- Hinge pin for the middle joint of a prosthetic finger.
- Two nylon cheeks hold it and a nylon tongue turns on it through 99°. All are bored to suit the pin, and the cheeks' eyes have a radius of 4.3 mm.
- From the finger's middle plane: the tongue fills ±4.5 mm, with a 2.2 mm slot in its centre. The cheeks run from 4.75 to 6.8 mm, where recessed flat faces, 6.5 mm across, take the ends.
- The far end is closed by an M2 × 4 screw with a 6 mm head. Both ends must stay low, as neighbouring fingers pass close by.
- The worst load is about 500 N across the pin, when the finger is overloaded. The nylon yields near 45 MPa.
- It must come apart for service with hand tools.
- 600 a year, indoors, damp hands.

Nylon sets the diameter here, not steel. The cheeks offer 2 × 2.05 mm of length. At 500 N a 3 mm pin would press them with 41 MPa, close to yield; 4 mm brings it to about 30 MPa. The pin itself sees 27 MPa of shear, even where the M2 thread hollows it.

I turn it from 420 bar, which resists damp and wears well under the tongue. The shank is 3.97 mm and 13.6 mm long, so head and screw meet the two recessed faces without squeezing the cheeks.

The head is 6 mm across and only 0.7 mm high. A round pin would spin while its screw is turned, so the head has a 1.5 mm hexagon socket for a key. The socket ends before the plane where cheek and tongue shear the pin. The M2 hole is 5 mm deep, 1 mm more than the screw.

The part in CadQuery (millimetres):

```python
"""Middle pivot pin. The seat under its head is z = 0 and the shank runs down; the finger's middle plane is at z = -6.8."""

import math
import cadquery as cq

PIVOT, MIDDLE_PIVOT, PIVOT_PLAY, PIVOT_RIM, PIVOT_HEAD_H, PIVOT_TAP = 3, 4, 0.03, 1, 0.7, 5
PIVOT_SCREW = {PIVOT: (1.6, 4.5), MIDDLE_PIVOT: (2, 6)}  # thread and head
PIVOT_KEY, PIVOT_KEY_DEPTH, PIVOT_KEY_HOLE = 1.5, 1.4, 1.8  # for an ISO 2936 hexagon key
LEAD_IN = 0.3
FINGER_W = 13.6

length = FINGER_W
d = MIDDLE_PIVOT

r, head = (d - PIVOT_PLAY) / 2, d / 2 + PIVOT_RIM
pin = (
    cq.Workplane("XZ")
    .polyline([
        (0, -length), (r - 0.15, -length), (r, LEAD_IN - length), (r, 0), (head, 0),
        (head, PIVOT_HEAD_H - LEAD_IN), (head - LEAD_IN, PIVOT_HEAD_H), (0, PIVOT_HEAD_H),
    ])
    .close()
    .revolve(360, (0, 0, 0), (0, 1, 0))
    .faces("<Z").workplane()
    .hole(PIVOT_SCREW[d][0], PIVOT_TAP)
    .faces(">Z").workplane()
    .hole(PIVOT_KEY - 0.05, PIVOT_KEY_HOLE)
)
key = (
    cq.Workplane("XY", origin=(0, 0, PIVOT_HEAD_H))
    .polygon(6, PIVOT_KEY / math.cos(math.pi / 6))
    .extrude(-PIVOT_KEY_DEPTH)
)

result = pin.cut(key)
```
